- One of a pair that stops a drone's 20 litre tank from lifting out of the frame, should the aircraft tip over when full: about 110 N upward on each.
- Datum: the aircraft's centre plane x = 0, ground z = 0; y from the middle of the tank's rib; mm.
- The tank's side wall stands at x 121. It is 2.8 mm HDPE. A rib on it reaches out to x 126.4, is 30 wide, and has its top at z 335. The rib's edges are rounded to 8 mm and its root to 4 mm, so that its top slopes wherever it stands out past the wall.
- The frame offers two bosses, 8 across, with M4 threads from below, at x 141.5 and y ±14. Their faces are at z 337.5.
- The tank is lowered in from above, so this part goes on afterwards, from the side and below.
- It comes off whenever the tank is taken out to be cleaned.
- Pesticide and wash water. 6,000 a year.

Boss faces and rib top lie only 2.5 mm apart in height, so a flat plate bridges them without a bend. I cut it by laser from 2 mm 5052 sheet and anodise it against the chemicals. That leaves at least 0.5 mm over the rib, enough to slide the plate in.

The plate is 24.5 × 40 mm. Its inner edge stops 1.5 mm short of the tank's wall and so overlaps the rib by 3.9 mm. It is wider than the rib.

The plate needs a flat to bear on, and the rib's roundings of 8 and 4 mm leave none: the plate's edge meets a slope of nearly 40°, and 110 N of lift then also pushes the tank's wall inward with almost 90 N, less friction. The thin HDPE can't be trusted to resist that, and once it gives by 3.9 mm the tank is free. So I ask the tank's designer to tighten the rib's edges to a 2 mm radius and its root to 1 mm. Its top is then flat from x 122 to 124.4, and 1.9 mm of that lies under the plate, which is drawn for this rib. With the rounder one it doesn't hold the tank safely, and mustn't be flown.

If the tank lifts, 110 N acts up to 15 mm inside the bosses' edge, at the plate's inner edge. That is 1.65 N m on a section 40 mm wide and 2 mm thick: 62 MPa, far below what 5052-H32 yields at.

Two 4.5 mm holes take the M4 screws. The plate is symmetrical about its middle, so one pattern serves both sides of the aircraft.

CAD program (FreeCAD, mm):

```python
"""Tank retainer. Screwed under the frame's two bosses, it reaches over the rib on the tank's wall.
The origin is midway between the screws, 141.5 from the aircraft's centre plane; the tank lies toward -x.
z = 0 is the plate's underside, 335.5 above the ground."""

import FreeCAD as App
import Part
from FreeCAD import Vector

CLEAR = {3: 3.4, 4: 4.5, 5: 5.5}  # clearance holes for metric screws
WAIST_X = 121
SHEET_T = 2
RETAINER_X = (WAIST_X + 1.5, 147)  # the inner edge bears on the rib's flat, which needs a root of 1 mm radius and edges of 2 mm
RETAINER_SCREW_X = 141.5
RETAINER_SCREW_Y = 14
RETAINER_W = 40

retainer = Part.makeBox(
    RETAINER_X[1] - RETAINER_X[0],
    RETAINER_W,
    SHEET_T,
    Vector(RETAINER_X[0] - RETAINER_SCREW_X, -RETAINER_W / 2, 0),
)
corners = [e for e in retainer.Edges if e.BoundBox.ZLength > SHEET_T / 2]
retainer = retainer.makeFillet(4, corners)
for y in (-RETAINER_SCREW_Y, RETAINER_SCREW_Y):
    retainer = retainer.cut(Part.makeCylinder(CLEAR[4] / 2, SHEET_T + 2, Vector(0, y, -1)))

result = retainer
Part.show(result)
```
